The bottom edge of a motor-driven garage door has to close against the floor and feel anything in its way. This part does both jobs, with a bought switch cord inside it.

1. The door's bottom slat is 4,304 mm long. Its underside is 17 mm wide and has a T-slot: neck 4 mm wide and 1.5 mm deep, then a pocket 8 mm wide and 2.2 mm high.
2. The part is slid in from one end and must be replaceable.
3. The switch cord is 5 mm in diameter, as long as the slat, and closes when squeezed.
4. After the switch closes, the door travels on by about 8 mm before it stops.
5. The floor is concrete, uneven by 5 mm, wet at times, -15 to +55 °C.
6. It may hang 25 mm below the slat at most.

One a door, 4,000 a year.

The part has to press a switch at once and then give way by 8 mm. A hollow rubber profile can do both. It is extruded in EPDM, which stands weather and cold, and cut to the slat's length.

It hangs 20 mm below the slat and is 15 mm wide, with a 1.6 mm outer wall and a round tip. The cord lies in a 5.2 mm bore in that tip, 1.6 mm from the floor, so contact squeezes it before the rest gives way. A thin stem, 1.2 mm, runs from the roof down to the bore. It backs the cord up until the switch closes, then buckles, and the hollow sides fold while the door stops. The same softness lets the tip follow the floor.

On top is a T-foot, 7.2 mm wide and 1.6 mm thick on a 3.2 mm neck. It has 0.8 mm of play across the slot, so that 4.3 m of rubber can be pulled through.

CAD program (CadQuery, mm):

```python
"""Floor seal."""

import cadquery as cq

OPENING = 4200
ENGAGED = 52  # in each guide; a wind of 450 Pa draws each end in by 25
SLAT_L = OPENING + 2 * ENGAGED
SEAL_H = 20
SEAL_W = 15
SEAL_WALL = 1.6
EDGE_D = 5
EDGE_Z = 4.2


def section_plane():
    return cq.Workplane("YZ", origin=(-SLAT_L / 2, 0, 0))


def outline(inset=0):
    """A bar with a round tip below and two rounded shoulders above, drawn in by inset all round."""
    half, r = SEAL_W / 2 - inset, SEAL_WALL + 1 - inset
    top = SEAL_H - inset
    return (
        section_plane()
        .moveTo(-half, SEAL_W / 2)
        .threePointArc((0, inset), (half, SEAL_W / 2))
        .lineTo(half, top - r)
        .tangentArcPoint((half - r, top), relative=False)
        .lineTo(r - half, top)
        .tangentArcPoint((-half, top - r), relative=False)
        .close()
        .extrude(SLAT_L)
    )


def seal_body():
    """The stem presses the switch in the tip, then folds while the motor stops. The T-foot slides in its slot with play."""
    stem = section_plane().rect(1.2, 2 * SEAL_H).extrude(SLAT_L)
    tip = section_plane().center(0, EDGE_Z).circle(EDGE_D / 2 + 1.3).extrude(SLAT_L)
    voids = (
        outline(SEAL_WALL)
        .cut(stem)
        .cut(tip)
        .edges("|X")
        .filter(lambda e: abs(e.Center().y) < 1 or e.Center().z < EDGE_Z - 1)
        .fillet(0.4)
    )
    switch = section_plane().center(0, EDGE_Z).circle(EDGE_D / 2 + 0.1).extrude(SLAT_L)
    neck = section_plane().center(0, SEAL_H + 1).rect(3.2, 2).extrude(SLAT_L)
    foot = (
        section_plane()
        .center(0, SEAL_H + 2.4)
        .rect(7.2, 1.6)
        .extrude(SLAT_L)
        .edges("|X")
        .fillet(0.5)
    )
    return outline().cut(voids).cut(switch).union(neck).union(foot)


result = seal_body()
```
